Owners of this palm-sized drone change its cell by hand, without tools, through an opening in the tail. Design what closes it. Datum: floor z = 0, body centre x = 0, tail toward +y.

The opening lies at y = 22.5, where the hull's underside is at z = 8.4. The deck above lies at z = 20 and ends at y = 28.7. The cell is 17 wide (17.5 at worst), stands from z = 10.8 to 18.8 and ends at y = 24.8. At each upper corner two 1.2 mm leads must get out.

On each side of the cell the hull has a passage: jamb face at x = ±10.55 from y = 14.2 to the opening, free space in front of the jamb, shelf at z = 12.65, rail at z = 16.35.

In a crash the cell pushes rearward with 3 N. Yearly need: 100,000.

Opening by hand and holding against 3 N call for latches that only fingers can free. I mould them in one with the door, in ABS, with walls of 1.05.

Each latch is 1.1 thick and 3.4 high, which leaves 0.15 above and below in the passage. Its barb reaches x = 11.05 and so hooks 0.5 behind the jamb. Beside the widest cell it has 0.6 to bend in. The barbs are square, so a push from the cell can't wedge them inward.

A button on each side stands out to x = 11.7. A slit about 1 mm high under each latch frees it from the lower wall, so it bends about the door's rear corner when pinched. Each slit costs a flat slide in the mould.

Two ribs stop the cell at y = 25.0, 0.2 behind its end. Above z = 16.2 the corners are cut away for the leads. A ridge underneath gives the thumb a hold.

The part in CadQuery (millimetres):

```python
"""Battery door. Its barbs are square, so that the cell can't knock it off; a pinch of 4 N on both buttons frees them."""

import math
import cadquery as cq

SEAM = 20  # height at which the shells meet
TRAY_WALL = 1.05
RIB = 1.3
DRAFT, LEAST_DRAFT = 1.5, 0.6
TAIL_Y = 22.5  # the seam of the battery door
CELL_W = 17
CELL_L = 40
CELL_FRONT = -15.2
BAY_W = CELL_W + 0.6
DOOR_W, DOOR_END, DOOR_BOTTOM, DOOR_RISE, DOOR_ROUND, DOOR_GAP = 21.8, 28.7, 8.4, 20, 3.4, 0.1  # the rise of its underside is an angle
DOOR_FRONT = TAIL_Y + DOOR_GAP
GRIP_Y, GRIP = 24, (8.5, 1.2)  # the ridge under the door: its place along y, and its length and width
LATCH_T = 1.1
LATCH_H = 3.4
LATCH_Z = 12.8
LATCH_Y = 14.2
LATCH_TIP = 12.1
BARB = 0.6
LATCH_X = BAY_W / 2 + 0.55  # at the barb it has 0.6 to bend in beside a cell of 17.5, and needs 0.5
LEAD_NOTCH_X, LEAD_NOTCH_Z = 8, LATCH_Z + LATCH_H
LATCH_SLIT, BUTTON_X, BUTTON_Y = 1, 11.7, (22.9, 24.7)  # the slit under each latch, and the button by which it is pinched
LEAD_IN = 0.5


def block(xs, ys, z0, z1, draft=DRAFT, corner=0):
    """A block with the given sides at z0, which narrows toward z1 by the draft."""
    outlines = []
    for z, less in ((z0, 0), (z1, 2 * abs(z1 - z0) * math.tan(math.radians(draft)))):
        outline = cq.Sketch().rect(abs(xs[1] - xs[0]) - less, abs(ys[1] - ys[0]) - less)
        if corner:
            outline = outline.vertices().fillet(corner)
        outlines.append(outline.moved(cq.Location(cq.Vector(0, 0, z))))
    return cq.Workplane("XY", origin=(sum(xs) / 2, sum(ys) / 2, 0)).placeSketch(*outlines).loft(ruled=True)


def profile_bar(xs, *outline):
    """A bar along x, with that outline in y and z."""
    return cq.Workplane("YZ", origin=(min(xs), 0, 0)).polyline(outline).close().extrude(abs(xs[1] - xs[0]))


def about(size, middle=0):
    return middle - size / 2, middle + size / 2


def behind(y, lean=-LEAST_DRAFT):
    """All that lies behind a tail face through y at the seam, whose top leans forward by that angle."""
    return (
        cq.Workplane("XY")
        .box(60, 30, 60, centered=(True, False, True))
        .rotate((0, 0, 0), (1, 0, 0), lean)
        .translate((0, y, SEAM))
    )


def door_body(wall=0):
    """The door as a solid, longer and higher than it is; with a wall: its room."""
    above = (
        cq.Workplane("XY", origin=(0, 0, wall))
        .box(60, 60, 30, centered=(True, True, False))
        .rotate((0, 0, 0), (1, 0, 0), DOOR_RISE)
        .translate((0, TAIL_Y, DOOR_BOTTOM))
    )
    return (
        block(about(DOOR_W - 2 * wall), (TAIL_Y - 6 + wall, DOOR_END - wall), SEAM + bool(wall), DOOR_BOTTOM - 3)
        .intersect(above)
        .edges()
        .filter(lambda e: e.Center().z < SEAM - 1 and e.Center().y > TAIL_Y - 3)
        .fillet(DOOR_ROUND - wall)
    )


def door_inside():
    """The room in the door, with the roots of the latches, the ribs behind the cell, the notches for the leads and a lead-in along its top."""
    room = door_body(TRAY_WALL)
    for side in (1, -1):
        room = room.cut(block((side * (LATCH_X - 0.1), side * 12), (TAIL_Y - 1, TAIL_Y + 2), DOOR_BOTTOM, LEAD_NOTCH_Z + 0.5, LEAST_DRAFT))
        room = room.cut(block(about(RIB, side * 2.5), (CELL_FRONT + CELL_L + 0.2, DOOR_END + 1), DOOR_BOTTOM, LEAD_NOTCH_Z + 1, LEAST_DRAFT))
    room = room.intersect(behind(DOOR_FRONT, LEAST_DRAFT))
    for side in (1, -1):
        room = room.union(block((side * LEAD_NOTCH_X, side * 13), (LATCH_Y - 4, DOOR_END + 1), SEAM + 0.5, LEAD_NOTCH_Z))
    edge = DOOR_END - TRAY_WALL + LEAD_IN
    return room.union(profile_bar(about(2 * LEAD_NOTCH_X + 1), (edge + 0.2, SEAM + 0.2), (edge - 1, SEAM + 0.2), (edge - 1, SEAM - 1)))


def latch_slit(side):
    """It frees a latch from the door's lower wall, so that it bends about the rear corner."""
    ys = (TAIL_Y - 1, DOOR_END + 1)
    return (
        block(about(LATCH_SLIT + 0.15), ys, DOOR_W / 2 + 1.5, LEAD_NOTCH_X, 1)
        .rotate((0, 0, 0), (0, 1, 0), side * 90)
        .translate((0, 0, LATCH_Z - LATCH_SLIT / 2))
    )


outer, barb_y = LATCH_X + LATCH_T, LATCH_Y - 0.05
z = DOOR_BOTTOM + (GRIP_Y - TAIL_Y) * math.tan(math.radians(DOOR_RISE))
door = (
    door_body()
    .union(block(about(GRIP[0]), about(GRIP[1], GRIP_Y), z + 0.5, z - 0.45, 12))  # a ridge for the thumb
    .intersect(behind(DOOR_FRONT, LEAST_DRAFT))
    .cut(door_inside())
)

# the latches
top = cq.Wire.makePolygon(
    [cq.Vector(x, y, LEAD_NOTCH_Z) for x, y in (
        (LATCH_X, DOOR_FRONT + 1), (LATCH_X, LATCH_Y), (LATCH_X + 0.25, LATCH_TIP), (outer - 0.35, LATCH_TIP),
        (outer + BARB, barb_y - 0.5), (outer + BARB, barb_y), (outer, barb_y), (outer, DOOR_FRONT + 1))],
    close=True,
)
bottom = top.offset2D(-LATCH_H * math.tan(math.radians(LEAST_DRAFT)), "intersection")[0].translate(cq.Vector(0, 0, -LATCH_H))
latch = cq.Workplane(obj=cq.Solid.makeLoft([top, bottom], True)).faces("<Z").edges("<Y").chamfer(LEAD_IN)
door = door.union(latch).union(latch.mirror("YZ"))

for side in (1, -1):
    door = door.union(block((side * (outer - 0.5), side * BUTTON_X), BUTTON_Y, LEAD_NOTCH_Z, LATCH_Z - 0.2, corner=0.5))
    door = door.cut(latch_slit(side))

result = door
```
